- In a powered hip or knee joint, this piece passes the reducer's torque to the leg's link plate, and lets two strain gauges measure it.
- Datum: the reducer's output face; distances count toward the motor.
- Output: 45 mm across, eight M6 threads on a 32 mm circle.
- Fixed nose round the output: starts at 2.5 mm, out to radius 32.3, then slopes back to 6.2 mm at radius 36. Beyond it a fixed ring starts at 7.5 mm.
- Link plate: 8 mm thick, its face in the datum plane, bore 70 mm. Six M5 screws come through it on an 84 mm circle.
- A 6 mm hardened stop pin at radius 42 is pressed into this piece and reaches into the fixed ring. Its other end lies in a 6.1 mm hole through the link plate.
- Gauges: 7 × 5 mm, on the plate's side, opposite each other.
- Torque: 105 N m at peak; the brake holds up to 130.
- 400 a year.

To be measured, the torque must pass through a few small, evenly loaded sections. Six arc slots, 6.6 mm wide at radius 27.5, leave six spokes between hub and rim. Each is 7.6 mm wide at its narrowest and 6 mm thick. At 105 N m the mean shear is 105 / 0.0275 / 6 / 46 mm² = 14 MPa, and 17 at the brake's limit. Heat-treated 42CrMo4 stays fully elastic there. Gauges on two opposite spokes let side loads cancel.

The disc is turned from bar, then slotted and drilled on the mill. A 69.96 mm spigot centres it in the link plate, and a recess 2 mm deep centres it on the output. The face is dished to follow the reducer's nose with 0.5 mm of air. The rim is 7 mm thick, which leaves 0.5 mm to the fixed ring and gives the M5 screws their thread. The pin's hole is reamed to 6 H7, and the pin, ground to m6, is pressed in with retaining compound. A hole 0.03 mm under size would be too tight in steel: it would load the hole's wall to 210,000 × 0.03 / 6 = 1,050 MPa, and bar of this size yields at about 650. H7 and m6 are at most 0.012 mm tight, which makes 420 MPa; at their loosest they leave 0.008 mm, which the compound fills.

CAD program (build123d, mm):

```python
"""Torque disc. The stop pin also clocks it on the link plate."""

import math
from build123d import *

PIN_FIT = 0.006   # the middle of H7
DISC_BOLT_R = 42
HUB_BOLT_R = 16
STOP_R = 42
STOP_PIN = 6
OUTPUT_R = 22.5
DISC_R = 48
DISC_SEAT = 70
DISC_BACK = -4
SPOKE_R = 27.5
SPOKE_SLOT = 6.6
DISC_PROFILE = [(0, DISC_BACK), (DISC_SEAT / 2 - 0.02, DISC_BACK), (DISC_SEAT / 2 - 0.02, 0), (DISC_R, 0), (DISC_R, 7), (36.5, 7), (36.5, 6), (32.5, 2), (OUTPUT_R + 0.02, 2), (OUTPUT_R + 0.02, 0), (0, 0)]
CLEAR = {3: 3.4, 4: 4.5, 5: 5.5, 6: 6.6, 8: 9, 10: 11, 12: 13}
X, Y, Z = Vector(1, 0, 0), Vector(0, 1, 0), Vector(0, 0, 1)
DOWN = (Align.CENTER, Align.CENTER, Align.MAX)
ACROSS = Plane((0, 0, 0), X, -Y)     # sketches of x and z


def at(point, way=Z):
    return Location(Plane(point, z_dir=way))


def polar(r, angle, *z):
    return (r * math.cos(math.radians(angle)), r * math.sin(math.radians(angle)), *z)


def circle_of(r, count, start, z):
    return [polar(r, start + 360 * k / count, z) for k in range(count)]


def drill(points, way, d, depth, lead=0):
    """Holes in the face that looks along way; one of a screw's own size is tapped."""
    with Locations(*[at(p, way) for p in points]):
        Cylinder(d / 2, depth, align=DOWN, mode=Mode.SUBTRACT)
        if lead:
            Cone(d / 2, d / 2 + lead, lead, align=DOWN, mode=Mode.SUBTRACT)


def outline(corners, r=0):
    """A face through (x, y) or (x, y, radius) corners."""
    with BuildSketch(mode=Mode.PRIVATE) as face:
        Polygon(*[c[:2] for c in corners], align=None)
        for c in corners:
            if radius := c[2] if len(c) > 2 else r:
                fillet(face.vertices().sort_by_distance((*c[:2], 0))[0], radius)
    flat = face.sketch_local.face()
    return flat if flat.normal_at().Z > 0 else -flat


def broken(profile, edge=0.3):
    """A turned profile (r, z) with a lead-in on every outside corner."""
    out = []
    for a, p, b in zip(profile[-1:] + profile[:-1], profile, profile[1:] + profile[:1]):
        u, w = (Vector(*p) - Vector(*a)).normalized(), (Vector(*b) - Vector(*p)).normalized()
        out += [(p[0] - edge * u.X, p[1] - edge * u.Y), (p[0] + edge * w.X, p[1] + edge * w.Y)] if p[0] and u.cross(w).Z > 0.5 else [p]
    return out


def turned(profile, mode=Mode.ADD):
    revolve(ACROSS * outline(profile), Axis.Z, mode=mode)


with BuildPart() as p:
    turned(broken(DISC_PROFILE))
    with BuildSketch(Plane.XY.offset(DISC_BACK)):
        for k in range(6):
            SlotArc(CenterArc((0, 0), SPOKE_R, 60 * k - 15, 30, mode=Mode.PRIVATE), SPOKE_SLOT)
    extrude(amount=12, mode=Mode.SUBTRACT)
    drill(circle_of(HUB_BOLT_R, 8, 0, 0), Z, CLEAR[6], -DISC_BACK)
    drill(circle_of(DISC_BOLT_R, 6, 30, 7), Z, 5, 7)
    drill([(STOP_R, 0, 7)], Z, STOP_PIN + PIN_FIT, 7)  # reamed to 6 H7; the pin is pressed in with retaining compound

result = p.part
```
